A micro servo hangs in its tray by this cover, which also closes the gear room and guides the output shaft. Needed: 200,000 a year. Heights z are from the case's underside, x from its middle.

- Sits on a 23 x 12.2 body at z 15; the body's lips stand 0.6 high, outer faces at x ±10.36 and y ±4.96.
- Tray face at z 16.4, two Ø2 holes at x ±14.
- Output gear, x 5.4: wheel Ø9.22, z 19.5 to 22.4; collar Ø5.4 to z 23.3; journal Ø3.9 upward; horn from z 24.8. A lug 1.6 wide, radius 4.7, beside the collar must stop 95 degrees either side of +x, at 0.14 N m.
- Below it a Ø9.44 gear, z 16.3 to 17.3.
- Pin Ø1.2, x -0.3, to z 23.7, carrying gears Ø9.18 to z 19.2 and Ø3.6 to z 22.6.
- Four Ø1 thread-forming screws, x ±10.1, y ±4.7, reaching z 18.9.
- Rod pull up to 20 N.

Only the output wheel and the slim gear on the pin rise past z 19.5. The flat deck therefore stays at z 20.5, and a teardrop turret, radius 6 round the output and 3.25 round the pin, covers the rest. ABS moulding at this volume gives walls of 1.1 mm, 1.0 over the gears, with 0.5 degree draft.

The journal runs in a plain 3.95 bore. A 0.4 mm ring on the turret carries it up to the horn, which gives 1.1 mm of straight bore above the lead-in.

The pin's tip sits in a 1.21 mm blind seat that ends at z 24. A low bump outside leaves 0.65 mm of plastic over it, where the turret alone would leave 0.4.

Two ribs, 1.6 mm thick, hang from the roof and meet the lug over 0.6 mm of height. At full torque that is about 35 MPa, so they suit a steady push better than a blow.

The tabs are 1.4 mm thick and 32 mm over their ends. Corner posts have 0.8 mm pilots, and the screws enter them by 3.9 mm.

The part in FreeCAD (millimetres):

```python
"""Top cover."""

import FreeCAD as App
import Part
from FreeCAD import Vector
from math import acos, cos, degrees, radians, sin, tan

CASE_L, CASE_W, CORNER_R = 23, 12.2, 0.4  # at the upper seam
WALL, CROWN = 1.1, 1  # the crown is the cover's wall over the gears
DRAFT = 0.5
UPPER_SEAM = 15
LABEL_DECK = 20.5
TURRET_TOP = 24.4
EDGE_R = 0.25
BLEND_R = 0.2
TAB_SPAN, TAB_Z, TAB_T, TAB_R = 32, 16.4, 1.4, 0.9
TAB_HOLE_D, TAB_HOLE_PITCH = 2, 28  # 9 g servo mount: two plain holes beside a 23.5 x 12.5 cut-out
TURRET_R, NOSE_R = 6, 3.25
RING_D, RING_H = 5.8, 0.4
BUMP_D, BUMP_H = 2.2, 0.25
DIMPLE_AT, DIMPLE_D, DIMPLE_H = (1.3, 2.4), 1.4, 0.3
CEILING, ROOF = LABEL_DECK - CROWN, TURRET_TOP - CROWN
OUTPUT_X, PIN_CENTRES = 5.4, 5.7
PIN_X = OUTPUT_X - PIN_CENTRES
SCREW_X = 10.1
SCREW_Y = 4.7
PILOT_D = 0.8
PILOT_DEPTH = 4.6
POST_R = 1.45
LEAD_IN = 0.3
ROOM_R, FLOOR_R = 0.28, 0.25
GEAR_PAD_H = 0.2
PIN_BOSS_D, PIN_SEAT_TOP = 2.4, 24
STOP_R, STOP_T = 2.85, 1.6
WHEEL_1_WIDTH = 0.8
PINION_1_WIDTH, WHEEL_2_WIDTH = 1.6, 1
PINION_2_WIDTH, WHEEL_3_WIDTH = 2.1, 1.6
PINION_3_WIDTH, OUTPUT_WHEEL_WIDTH = 3.4, 2.9
PIN_D = 1.2
LOCATING_PLAY = 0.01
BORE_LEAD_IN = 0.2
END_PLAY, FACE_GAP = 0.1, 0.3  # along the shafts: a gear's thrust face meets before its wheel touches anything
GEAR_1_Z = UPPER_SEAM + GEAR_PAD_H
GEAR_2_Z = GEAR_1_Z + WHEEL_1_WIDTH + FACE_GAP
GEAR_3_Z = GEAR_1_Z + WHEEL_1_WIDTH + PINION_1_WIDTH
OUTPUT_Z = GEAR_2_Z + WHEEL_2_WIDTH + PINION_2_WIDTH + END_PLAY
STOP_Z = OUTPUT_Z + OUTPUT_WHEEL_WIDTH + FACE_GAP
STOP_ANGLE = 95
JOURNAL_D = 3.9
JOURNAL_PLAY = 0.05
LUG_W = 1.6


def mirrored(x, y):
    return [(i * x, j * y) for i in (1, -1) for j in (1, -1)]


SCREWS = mirrored(SCREW_X, SCREW_Y)


def outline(arcs, z, inset=0):
    """A closed wire of arcs (centre x and y, radius, start and end angle) joined by lines."""
    points = []
    for x, y, r, start, end in arcs:
        r += -inset if end > start else inset  # clockwise arcs are hollow
        angles = [radians(a) for a in (start, (start + end) / 2, end)]
        points.append([Vector(x + r * cos(a), y + r * sin(a), z) for a in angles])
    edges = []
    for here, following in zip(points, points[1:] + points[:1]):
        edges.append(Part.Arc(*here).toShape())
        edges.append(Part.LineSegment(here[2], following[0]).toShape())
    return Part.Wire(edges)


def edges_at(shape, z):
    """The edges centred at height z."""
    return [e for e in shape.Edges if abs(e.CenterOfMass.z - z) < 0.001]


def drafted(arcs, z, height):
    """A prism of the outline whose sides lean in by the draft, away from z."""
    lean = height * tan(radians(DRAFT))
    return Part.makeLoft([outline(arcs, z), outline(arcs, z + height, lean)], True, True)


def room(arcs, z, height):
    """A drafted hollow whose floor, away from z, is rounded all about."""
    prism = drafted(arcs, z, height)
    return prism.makeFillet(FLOOR_R, edges_at(prism, z + height))


def rounded_rectangle(length, width, r):
    x, y = length / 2 - r, width / 2 - r
    return [(x, y, r, 0, 90), (-x, y, r, 90, 180), (-x, -y, r, 180, 270), (x, -y, r, 270, 360)]


def room_outline():
    """The inside of the case, between its walls and screw posts."""
    wall_x, wall_y = CASE_L / 2 - WALL - ROOM_R, CASE_W / 2 - WALL - ROOM_R
    post_x, post_y = SCREW_X - POST_R - ROOM_R, SCREW_Y - POST_R - ROOM_R
    half = [
        (wall_x, post_y, ROOM_R, 0, 90),
        (SCREW_X, SCREW_Y, POST_R, 270, 180),
        (post_x, wall_y, ROOM_R, 0, 90),
        (-post_x, wall_y, ROOM_R, 90, 180),
        (-SCREW_X, SCREW_Y, POST_R, 360, 270),
        (-wall_x, post_y, ROOM_R, 90, 180),
    ]
    return half + [(-x, -y, r, start + 180, end + 180) for x, y, r, start, end in half]


def teardrop(inset=0):
    """The turret: a circle about the output and one about the gear pin, joined by tangents."""
    big, small = TURRET_R - inset, NOSE_R - inset
    flank = degrees(acos((small - big) / PIN_CENTRES))
    return [(OUTPUT_X, 0, big, -flank, flank), (PIN_X, 0, small, flank, 360 - flank)]


def circles_at(shape, z, d):
    """The round edges of diameter d at height z."""
    return [e for e in edges_at(shape, z) if isinstance(e.Curve, Part.Circle) and abs(2 * e.Curve.Radius - d) < 0.001]


tabs = drafted(rounded_rectangle(TAB_SPAN, CASE_W, TAB_R), TAB_Z, TAB_T)
tabs = tabs.makeFillet(EDGE_R, edges_at(tabs, TAB_Z + TAB_T))
for x in (TAB_HOLE_PITCH / 2, -TAB_HOLE_PITCH / 2):
    tabs = tabs.cut(Part.makeCylinder(TAB_HOLE_D / 2, TAB_T, Vector(x, 0, TAB_Z)))

turret_foot = LABEL_DECK - WALL / 2
turret = drafted(teardrop(), turret_foot, TURRET_TOP - turret_foot)
turret = turret.makeFillet(EDGE_R, edges_at(turret, TURRET_TOP))

# Round the turret's foot; it runs out at the deck's rounded edges
blend = Part.makeCylinder(CASE_L, WALL, Vector(0, 0, LABEL_DECK - WALL))
blend = blend.fuse(turret).removeSplitter()
foot_edges = [e for e in edges_at(blend, LABEL_DECK) if e.BoundBox.XLength < CASE_L]
blend = blend.makeFillet(BLEND_R, foot_edges)
blend_l, blend_w = CASE_L - 2.5 * EDGE_R, CASE_W - 2.5 * EDGE_R
blend = blend.common(
    Part.makeBox(blend_l, blend_w, WALL, Vector(-blend_l / 2, -blend_w / 2, LABEL_DECK - EDGE_R))
)

case_outline = rounded_rectangle(CASE_L, CASE_W, CORNER_R)
cover = drafted(case_outline, TAB_Z, LABEL_DECK - TAB_Z)
cover = cover.makeFillet(EDGE_R, edges_at(cover, LABEL_DECK))
rim = Part.Face(outline(case_outline, UPPER_SEAM)).extrude(Vector(0, 0, TAB_Z - UPPER_SEAM))
cover = cover.fuse(rim).removeSplitter()
cover = cover.fuse(tabs).removeSplitter()

# Blends at the tabs' roots
root = 1.8 * BLEND_R
root_y = CASE_W / 2 - 1.1 * CORNER_R
root_blends = []
for side in (1, -1):
    x, z = side * CASE_L / 2, TAB_Z + TAB_T
    bar = Part.makeBox(root, 2 * root_y, root, Vector(x - root / 2, -root_y, z - root / 2))
    hollow = Part.makeCylinder(
        BLEND_R, 2 * root_y, Vector(x + side * root / 2, -root_y, z + root / 2), Vector(0, 1, 0)
    )
    root_blends.append(bar.cut(hollow))
cover = cover.fuse(root_blends).removeSplitter()

cover = cover.fuse(turret).removeSplitter()
cover = cover.fuse(blend).removeSplitter()
cover = cover.fuse(Part.makeCylinder(RING_D / 2, RING_H, Vector(OUTPUT_X, 0, TURRET_TOP))).removeSplitter()
cover = cover.makeFillet(EDGE_R, circles_at(cover, TURRET_TOP + RING_H, RING_D))
cover = cover.makeFillet(BLEND_R / 2, circles_at(cover, TURRET_TOP, RING_D))
cover = cover.fuse(Part.makeCylinder(BUMP_D / 2, BUMP_H, Vector(PIN_X, 0, TURRET_TOP))).removeSplitter()
cover = cover.makeFillet(0.8 * BUMP_H, circles_at(cover, TURRET_TOP + BUMP_H, BUMP_D))
cover = cover.cut(Part.makeCylinder(DIMPLE_D / 2, DIMPLE_H, Vector(*DIMPLE_AT, TURRET_TOP - DIMPLE_H)))

# Gear room
cover = cover.cut(room(room_outline(), UPPER_SEAM, CEILING - UPPER_SEAM))
turret_mouth = CEILING - FLOOR_R  # it opens through the ceiling's rounded edge
cover = cover.cut(room(teardrop(WALL), turret_mouth, ROOF - turret_mouth))

# Two ribs stop the output gear's lug
ribs = []
for side in (1, -1):
    rib = Part.makeBox(
        TURRET_R - WALL - STOP_R, STOP_T, ROOF - STOP_Z,
        Vector(STOP_R, side * (LUG_W + STOP_T) / 2 - STOP_T / 2, STOP_Z),
    )
    rib.rotate(Vector(0, 0, 0), Vector(0, 0, 1), side * STOP_ANGLE)
    rib.translate(Vector(OUTPUT_X, 0, 0))
    ribs.append(rib)
cover = cover.fuse(ribs).removeSplitter()

# Upper seat of the gear pin
boss_z = GEAR_3_Z + WHEEL_3_WIDTH + PINION_3_WIDTH + END_PLAY
boss_at = Vector(PIN_X, 0, boss_z)
cover = cover.fuse(Part.makeCylinder(PIN_BOSS_D / 2, ROOF - boss_z, boss_at)).removeSplitter()
cover = cover.cut(Part.makeCylinder((PIN_D + LOCATING_PLAY) / 2, PIN_SEAT_TOP - boss_z, boss_at))
cover = cover.makeChamfer(BORE_LEAD_IN, circles_at(cover, boss_z, PIN_D + LOCATING_PLAY))

# Plain bearing of the output shaft
cover = cover.cut(
    Part.makeCylinder((JOURNAL_D + JOURNAL_PLAY) / 2, CROWN + RING_H, Vector(OUTPUT_X, 0, ROOF))
)
cover = cover.makeChamfer(LEAD_IN, circles_at(cover, ROOF, JOURNAL_D + JOURNAL_PLAY))

# Pilot holes of the case screws
for x, y in SCREWS:
    cover = cover.cut(Part.makeCylinder(PILOT_D / 2, PILOT_DEPTH, Vector(x, y, UPPER_SEAM)))
cover = cover.makeChamfer(BORE_LEAD_IN, circles_at(cover, UPPER_SEAM, PILOT_D))

result = cover
Part.show(result)
```
